- Carries the torque of an orbiting star to a steady output shaft: 825 N m, both directions, up to 240 rpm.
- The star's axis circles 2.5 mm off the output shaft's axis, six times a turn.
- Datum: a point 0.5 mm behind the floor of the output shaft's bore. That bore is 13 mm wide up to z = 5.
- Both neighbours have the same splined hole: 12 teeth, module 2, 25°, spaces 4.8 mm on the 24 mm pitch circle, 25 mm inside, 29.6 mm outside.
- Output shaft's spline: z = 11 to 34. Star's spline: z = 75 to 120.
- Another link starts at z = 112 inside the star.
- Always in mineral oil, up to 80 °C.
- 8,000 a year.

The tilt decides the teeth. I centre the heads at 22 and 97 mm, 75 apart, so the shaft leans by asin(2.5/75) = 1.9°. Each head is 22 mm wide. Over half of that the lean moves a flank by 0.37 mm, and the crown, of 100 mm radius, takes 0.42 mm off each flank at the ends. The load therefore stays off the tooth ends. Teeth of 4.5 mm in 4.8 mm spaces leave backlash for the wobble, and the tips are barrelled too.

Between the heads the neck is 22.8 mm, just below the 23 mm roots, with 4 mm blends. It is the weakest section: 825 N m gives 355 MPa of shear. That calls for 20MnCr5, turned from bar, hobbed and carburised, which gives hard flanks over a tough core.

Plain noses of 10 mm at both ends bring the length to 111 mm. They keep the shaft in place, with 0.5 mm of play in front and 1 mm behind.

The part in CadQuery (millimetres):

```python
"""Cardan shaft."""

from math import acos, cos, degrees, radians, sin, tan
import cadquery as cq

TEETH, MODULE, PRESSURE_ANGLE, SHIFT = 12, 2, 25, 1
TOOTH_W = 4.5
TIP_D = 29
MAJOR_D = 29.6
ROOT_D = MODULE * (TEETH - 2.5 + 2 * SHIFT)
BARREL, RUN_OUT, RUN_OUT_L, BLEND_R = 0.35, 40, 4, 4
CARDAN_CROWN = (100, 5)
CARDAN_L = 111
CARDAN_NECK_D = 22.8
NOSE_D = 10
CARDAN_HEADS = [(22, 22), (97, 22)]  # middle and width


def polar(r, angle):
    return r * cos(radians(angle)), r * sin(radians(angle))


def flank(width, outer_d, inner_d):
    """Three points (radius, half angle) up the flank of a tooth that has this width on the pitch circle."""
    pitch_d, alpha = MODULE * TEETH, radians(PRESSURE_ANGLE)
    points = []
    for d in (inner_d, (inner_d + outer_d) / 2, outer_d):
        local = acos(pitch_d * cos(alpha) / d)
        points.append((d / 2, degrees(width / pitch_d + tan(alpha) - alpha - tan(local) + local)))
    return points


def barrel(middle, width):
    """Three points on the tips of one splined head."""
    return [(TIP_D / 2 - BARREL, middle - width / 2), (TIP_D / 2, middle), (TIP_D / 2 - BARREL, middle + width / 2)]


def neck(heads, neck_d):
    """The ends of the plain length between two heads."""
    run = ((TIP_D - neck_d) / 2 - BARREL) / tan(radians(RUN_OUT))
    return [(neck_d / 2, barrel(*heads[0])[2][1] + run), (neck_d / 2, barrel(*heads[1])[0][1] - run)]


def tooth_gap(middle, width, radius, arc):
    """One gap between crowned flanks: an arc at mid-width that runs out along its tangents."""
    sections = []
    for z in ((width / 2 + RUN_OUT_L) * k / 4 for k in range(-4, 5)):
        along = min(abs(z), arc)
        side = flank(TOOTH_W - along * (2 * abs(z) - along) / radius, MAJOR_D, ROOT_D)
        left, right = ([polar(r, way * (180 / TEETH - a)) for r, a in side] for way in (-1, 1))
        section = (
            cq.Workplane("XY", origin=(0, 0, middle + z))
            .moveTo(*left[0])
            .threePointArc(left[1], left[2])
            .threePointArc((MAJOR_D / 2, 0), right[2])
            .threePointArc(right[1], right[0])
            .threePointArc((ROOT_D / 2, 0), left[0])
            .close()
        )
        sections.append(section.val())
    return cq.Solid.makeLoft(sections)


def splined_link(heads, neck_d, crown):
    front, rear = (barrel(*head) for head in heads)
    neck_start, neck_end = neck(heads, neck_d)
    link = (
        cq.Workplane("XZ")
        .moveTo(*front[0])
        .threePointArc(front[1], front[2])
        .lineTo(*neck_start)
        .lineTo(*neck_end)
        .lineTo(*rear[0])
        .threePointArc(rear[1], rear[2])
        .lineTo(0, rear[2][1])
        .lineTo(0, front[0][1])
        .close()
        .revolve(360, (0, 0, 0), (0, 1, 0))
        .edges(cq.selectors.RadiusNthSelector(0))
        .fillet(BLEND_R)
    )
    for head in heads:
        gap = tooth_gap(*head, *crown)
        gaps = (
            cq.Workplane("XY")
            .polarArray(0, 180 / TEETH, 360, TEETH)
            .eachpoint(lambda loc: gap.moved(loc))
        )
        link = link.cut(gaps)
    return link


nose = cq.Workplane("XY").circle(NOSE_D / 2).extrude(CARDAN_L)
result = splined_link(CARDAN_HEADS, CARDAN_NECK_D, CARDAN_CROWN).union(nose)
```
